A drone's spray boom is held to a rail of its landing gear by a bracket: two of these parts, 20 mm apart, with moulded clamp halves between them. The rail, a 14 mm tube, is the x axis. The boom, also 14 mm, runs along y from 9 mm out. Clamps sit on the rail at x = ±52 mm and on the boom at y = 17 and 40 mm. Each clamp is 10 mm wide, reaches 14.5 mm to either side of its tube and has M3 bolts 10.5 mm to either side. Fore-and-aft shocks on the boom put up to 5 N m into the bracket, in its own plane. Spray drips on it. 600 a year.

The moment lies in the plate's own plane, so flat sheet carries it with no bend or rib. The boom's clamps are 23 mm apart and each takes 5 / 0.023 = 220 N. Shared by two bolts in two plates, that bears on each 2 mm thick hole with about 9 MPa. 7075-T6 isn't near its limit. Bare, it would pit under the spray, so the plate is black anodised after cutting. The thickness keeps the plate flat between bolts while they squeeze the clamps.

The outline follows the clamps. It is 120 mm wide over the rail and tapers to 52 mm at y = 47, so it covers every clamp by at least 2 mm and carries no idle corners. The corners are rounded to 3 mm for the hands that work near them.

Eight 3.4 mm holes take the bolts. The plate is symmetrical about the boom, so one laser-cut part serves above and below, left and right.

The model, in CadQuery:

```python
"""Boom plate. z = 0 is its lower face, which sits 10 mm above the rail's axis in the upper plate and 12 mm below it in the lower."""

import cadquery as cq

PLATE_T = 2
CLEAR = {3: 3.4, 4: 4.5, 6: 6.4}
CLAMP_BOLT = 10.5
RAIL_CLAMP_X, BOOM_CLAMP_YS = 52, (17, 40)
BOOM_PLATE = [(60, -17), (60, 16), (26, 47)]  # half its outline
SIDES = (-1, 1)
CORNERS = [(sx, sy) for sx in SIDES for sy in SIDES]
BRACKET_BOLTS = [(sx * RAIL_CLAMP_X, sy * CLAMP_BOLT) for sx, sy in CORNERS] + [(s * CLAMP_BOLT, y) for y in BOOM_CLAMP_YS for s in SIDES]

result = (
    cq.Workplane("XY")
    .polyline(BOOM_PLATE + [(-x, y) for x, y in BOOM_PLATE[::-1]])
    .close()
    .extrude(PLATE_T)
    .edges("|Z")
    .fillet(3)
    .cut(cq.Workplane("XY").pushPoints(BRACKET_BOLTS).circle(CLEAR[3] / 2).extrude(PLATE_T))
)
```
